Where a servo's lead leaves its case, a pull or a sharp bend would soon break the wires at their solder joints. This part prevents both.

Origin: the lead's centre line at the outer face of the end wall. The lead is a flat ribbon of three wires, 3.4 × 1.1 mm, and is threaded through before it is soldered. The wall is 1.05 mm thick. Its opening is 4.6 mm wide and 2.05 mm high with 0.6 mm corners, split along the centre line between two case parts that are screwed together over this piece.

Inside, a screw boss stands against the wall on each side of the opening, with 5.3 mm between the two, and a circuit board begins 1.75 mm from the outer face. Outside, keep within 4.5 mm of the wall, so that the servo can be tipped through its mounting hole.

Loads are tugs by hand and constant flexing in flight, outdoors. 300,000 a year, fitted by hand without glue.

Soft TPE does both jobs: it grips when squeezed and bends with the lead. It is injection moulded, parted along the lead, with a side core for the ribbon's slot.

The neck fills the wall's thickness. It is 2.3 mm high in a 2.05 mm opening, so closing the case presses it onto the ribbon by 0.25 mm, and no glue is needed.

Behind the wall a flange of 5.2 × 3.3 mm, 0.6 mm thick, is larger than the opening all round and stops the piece from being pulled out. It ends 0.1 mm short of the board. The gate is on this flange, out of sight.

Outside, a sleeve of 5.5 × 2.8 mm runs 3.9 mm along the lead and tapers slightly. It covers the opening's edge and moves the bend away from the wall. The slot matches the ribbon, 3.4 × 1.1 mm, so the lead threads through before the squeeze.

The model, in OpenSCAD:

```openscad
// Strain relief. The origin is on the lead's centre line, at the outer face of the end wall.

$fn = 96;

WALL = 1.05;  // thickness of the case's end wall, which the neck fills
EDGE = 0.3;
WIRE_D = 1.1;
WIRE_PITCH = 1.15;
RELIEF_OUT = 3.9;
RELIEF_WIDE = 5.5;
RELIEF_HIGH = 2.8;
RELIEF_CORNER = 0.9;
RELIEF_TAPER = 1.5;
RELIEF_NECK_WIDE = 4.6;
RELIEF_NECK_HIGH = 2.3;
RELIEF_NECK_CORNER = 0.6;
RELIEF_FLANGE = 0.6;
RELIEF_FLANGE_WIDE = 5.2;
RELIEF_FLANGE_HIGH = 3.3;

eps = 0.01;

module rounded_rectangle(wide, high, corner) {
    offset(r = corner)
        square([wide - 2 * corner, high - 2 * corner], center = true);
}

// One tapered corner of the grip, with its outer end rounded over
module corner_post() {
    arc_r = RELIEF_CORNER - (RELIEF_OUT - EDGE) * tan(RELIEF_TAPER) - EDGE / cos(RELIEF_TAPER);
    arc_z = RELIEF_OUT - EDGE;
    steps = 24;
    rotate_extrude()
        polygon(concat(
            [[0, 0], [RELIEF_CORNER, 0]],
            [for (i = [0 : steps])
                let (a = RELIEF_TAPER + (90 - RELIEF_TAPER) * i / steps)
                [arc_r + EDGE * cos(a), arc_z + EDGE * sin(a)]],
            [[0, RELIEF_OUT]]
        ));
}

module grip() {
    rotate([90, 0, -90])
        hull()
            for (x = [-1, 1], y = [-1, 1])
                translate([x * (RELIEF_WIDE / 2 - RELIEF_CORNER),
                           y * (RELIEF_HIGH / 2 - RELIEF_CORNER), 0])
                    corner_post();
}

module neck() {
    translate([-eps, 0, 0])
        rotate([90, 0, 90])
            linear_extrude(WALL + 2 * eps)
                rounded_rectangle(RELIEF_NECK_WIDE, RELIEF_NECK_HIGH, RELIEF_NECK_CORNER);
}

module flange() {
    translate([WALL, 0, 0])
        rotate([90, 0, 90])
            linear_extrude(RELIEF_FLANGE)
                rounded_rectangle(RELIEF_FLANGE_WIDE, RELIEF_FLANGE_HIGH, RELIEF_NECK_CORNER);
}

module wire_slot() {
    rotate([90, 0, 90])
        linear_extrude(2 * (RELIEF_OUT + eps), center = true)
            hull()
                for (side = [-1, 1])
                    translate([side * WIRE_PITCH, 0])
                        circle(d = WIRE_D);
}

difference() {
    union() {
        grip();
        neck();
        flange();
    }
    wire_slot();
}
```
